This plug closes the rear of a 20 mm air cylinder at up to 7 bar. Datum: the plane where the piston's back comes to rest; distances run rearward.
- A urethane stop ring, 14 × 9 × 2 mm, sits in the plug and meets the piston at the datum. The metal must stay 0.5 mm behind it.
- Bore: 20 mm up to 3.3 mm, then a 30 degree cone opening to 21 mm at 4.2 mm.
- Retention: a circlip 1 mm thick for a 21 mm bore, in a groove from 4.8 to 5.9 mm. The ring must always find its groove.
- A customer's 21 mm boss fills the bore from 5.9 mm on.
- Seal: an O-ring, 17 × 1.5 mm, which must not be cut by the circlip's groove as it goes in.
- Load: 220 N of air, or an estimated 480 N from a hard stop.
- 10,000 a year.

A round plug with one groove and one pocket is a short turning job in 6061-T6, anodised afterwards.

The O-ring seals in the 20 mm bore, not in the 21 mm mouth. It therefore slips past the circlip's groove without touching it, and the cone squeezes it gently on the way in. Its groove has a 17.6 mm root, which leaves 1.2 mm for a 1.5 mm cord: a squeeze of a fifth.

Behind the seal, the plug widens from 19.95 to 20.95 mm through the same 30 degree cone as the bore. When the circlip is fitted, the plug can still move 0.2 mm forward before it seats, so the ring always drops into its groove. Air or the piston then holds the plug back against it.

The plug is 4.4 mm long. A pocket 13.7 mm across and 1.5 mm deep grips the stop ring and leaves a 2.9 mm floor. As a disc simply supported 20 mm across, that floor sees about 10 MPa at 7 bar. The hard stop is worse: 480 N, brought in by the stop ring on a circle of about 11.5 mm, gives about 26 MPa. That is still only about a tenth of the yield strength of 6061-T6, some 275 MPa.

The model, in build123d:

```python
"""Rear cap. The face toward the piston is at z = 0, which is 0.5 mm behind the brief's datum; z runs rearward."""

import math
from build123d import *

LEAD_IN = 0.3
SEAL_LEAD, SEAL_LEAD_ANGLE = 0.5, 30  # the cone at a mouth that a seal passes
SEAL_LEAD_L = SEAL_LEAD / math.tan(math.radians(SEAL_LEAD_ANGLE))
BORE_D = 20
RECESS_D = 21
POCKET_D, POCKET_DEPTH = 13.7, 1.5  # grips the stop ring
CAP_L, CAP_RIM_L, CAP_PLAY = 4.4, 0.5, 0.05
CAP_D, CAP_SPIGOT_D = RECESS_D - CAP_PLAY, BORE_D - CAP_PLAY
CAP_SPIGOT_L = CAP_L - CAP_RIM_L - SEAL_LEAD_L
CAP_GROOVE_D, CAP_GROOVE_AT, CAP_GROOVE_W = 17.6, 0.8, 1.9
DOWN = (Align.CENTER, Align.CENTER, Align.MAX)


def mouths(points, outward):
    """Places for holes in a face that looks along outward."""
    return Locations(*[Plane(point, z_dir=outward).location for point in points])


def lead_in(d, size=LEAD_IN):
    Cone(d / 2, d / 2 + size, size, align=DOWN, mode=Mode.SUBTRACT)


def chamfered_hole(d, depth):
    Cylinder(d / 2, depth, align=DOWN, mode=Mode.SUBTRACT)
    lead_in(d)


def ring_groove(root_d, outer_d, at, width):
    with Locations((0, 0, at)):
        add(Solid.make_cylinder(outer_d / 2, width) - Solid.make_cylinder(root_d / 2, width), mode=Mode.SUBTRACT)


def rim(part, d, z):
    """The round edge of that diameter at that height."""
    return [e for e in part.edges().filter_by(GeomType.CIRCLE) if abs(2 * e.radius - d) < 1e-4 and abs(e.arc_center.Z - z) < 1e-4]


with BuildPart() as cap:
    with BuildSketch(Plane.XZ):
        Polygon((0, 0), (CAP_SPIGOT_D / 2, 0), (CAP_SPIGOT_D / 2, CAP_SPIGOT_L), (CAP_D / 2, CAP_L - CAP_RIM_L), (CAP_D / 2, CAP_L), (0, CAP_L), align=None)
    revolve(axis=Axis.Z)
    chamfer(rim(cap, CAP_SPIGOT_D, 0), LEAD_IN)
    ring_groove(CAP_GROOVE_D, RECESS_D, CAP_GROOVE_AT, CAP_GROOVE_W)
    with mouths([(0, 0, 0)], (0, 0, -1)):
        chamfered_hole(POCKET_D, POCKET_DEPTH)

result = cap.part
```
